Four shaft ends in a laboratory test rig each need a piece that keeps a hub from sliding off, held by a central M8 screw with a 13 mm head. The hubs are a gearbox sleeve with an 18 mm bore and 40 mm outside, a chain drive hub with a 25 mm bore, 44 mm outside and a keyway that reaches 15.8 mm from the centre, and two cranks on taper squares, 42 mm outside and bevelled to an end face of 38 mm. One piece should suit all four, under a screw pull of up to 8 kN in a dry room; eight a year.

The chain drive hub decides the size. A standard M8 washer is 16 mm across and would drop into its 25 mm bore. At 32 mm the disc rests on a rim 3.5 mm wide and covers almost the whole keyway, so the key cannot creep out. It also stays inside the smallest hub face, the cranks' 38 mm.

The disc bends between the screw head and the rim. With 8 kN acting over about 7.5 mm, a thickness of 5 mm gives 6 · 8,000 · 7.5 / (2π · 11.5 · 5²) ≈ 200 N/mm² on average across the ring. S235 carries that, with some local yielding at the hole.

It is a plain laser-cut disc with a 9 mm hole, zinc plated. Both faces are alike, so it cannot be fitted the wrong way round.

The model, in build123d:

```python
"""End washer."""

from build123d import *

Z = Vector(0, 0, 1)
UP, DOWN = (Align.CENTER, Align.CENTER, Align.MIN), (Align.CENTER, Align.CENTER, Align.MAX)
CUT = Mode.SUBTRACT
CLEAR = {4: 4.5, 5: 5.5, 6: 6.6, 8: 9, 10: 11, 12: 13.5}
END_WASHER_D = 32
END_WASHER_T = 5
HOLES = []  # list of the holes made; nothing else here reads it


def listed(kind, d, way, points, depth, **more):
    HOLES.extend(dict(kind=kind, d=d, way=way, at=Vector(p), depth=depth, **more) for p in points)
    return Locations(*[Plane(p, z_dir=-way) for p in points])


def drill_point(d, depth):
    with Locations((0, 0, -depth)):
        Cone(0, d / 2, 0.3 * d, align=DOWN, mode=CUT)


def drilled(d, way, points, depth, blind=False, kind="drill"):
    with listed(kind, d, way, points, depth, blind=blind):
        Cylinder(d / 2, depth, align=DOWN, mode=CUT)
        if blind:
            drill_point(d, depth)


with BuildPart() as washer:  # holds a hub on the end of its shaft
    Cylinder(END_WASHER_D / 2, END_WASHER_T, align=UP)
    drilled(CLEAR[8], -Z, [(0, 0, END_WASHER_T)], END_WASHER_T)

result = washer.part
```
